Two cables leave the lower wall of an exoskeleton's backpack through a window, and this piece must close the window round them and keep its edge from chafing them. The wall is 2.5 mm of printed nylon. The window is 32 mm wide and 20 mm high, open at its lower edge, with 6 mm radii in the upper corners. Measured from its lower corner nearest the backpack's middle, a 10 mm cable passes 9 mm across and 11 mm up, and a 7 mm cable 25 mm across and 8 mm up. Both already carry their plugs when they are laid in. They sway a little as the wearer walks, indoors and dry. The backpack has two such windows, mirror images of each other; 200 pieces a year.

The plugs are already on, so the cables can't be threaded through closed holes. Each hole gets a 4 mm slit down to the open lower edge; the cable is pushed in sideways and the lips spring back. That calls for rubber.

A flat piece cut by laser from 4 mm sheet does it, and needs no mould for 200 a year. Being flat, it can be turned over for the mirrored window, so one shape serves both sides. It fills the window, 32 × 20 mm with the same 6 mm corners, and is glued in. At 4 mm it stands 0.75 mm proud of the wall on each face, so a swaying cable touches rubber before nylon. The holes match the cables, 10 and 7 mm, and nearly 8 mm of rubber is left between them.

The part in FreeCAD (millimetres):

```python
"""Harness grommet. X runs outward from the backpack's middle, Y up the window, Z through the sheet from its mid-thickness.
The window's lower corner nearest the middle is at (16, 24)."""

import math
import FreeCAD as App
import Part
from FreeCAD import Vector

SPINE_T = 24


def keyhole(x, y, diameter, low, high):
    """A round cable hole with a 4 mm wide slot down to the lower edge, between two heights."""
    radius = diameter / 2
    meet = y - math.sqrt(radius**2 - 2**2)
    left, right = Vector(x - 2, meet, low), Vector(x + 2, meet, low)
    arc = Part.Arc(left, Vector(x, y + radius, low), right).toShape()
    slot = Part.makePolygon([right, Vector(x + 2, SPINE_T, low), Vector(x - 2, SPINE_T, low), left])
    return Part.Face(Part.Wire([arc] + slot.Edges)).extrude(Vector(0, 0, high - low))


GROMMET_X, GROMMET_TOP, HIP_CABLE_AT, KNEE_CABLE_AT = (16, 48), SPINE_T + 20, (41, 32), (25, 35)

inner, outer = GROMMET_X
grommet = Part.makeBox(outer - inner, GROMMET_TOP - SPINE_T, 4, Vector(inner, SPINE_T, -2))
top_corners = [e for e in grommet.Edges
               if e.BoundBox.ZLength > 3 and abs(e.CenterOfMass.y - GROMMET_TOP) < 0.01]
grommet = grommet.makeFillet(6, top_corners)
for (x, y), diameter in ((HIP_CABLE_AT, 7), (KNEE_CABLE_AT, 10)):
    grommet = grommet.cut(keyhole(x, y, diameter, -2, 2))

result = grommet.removeSplitter()
Part.show(result)
```
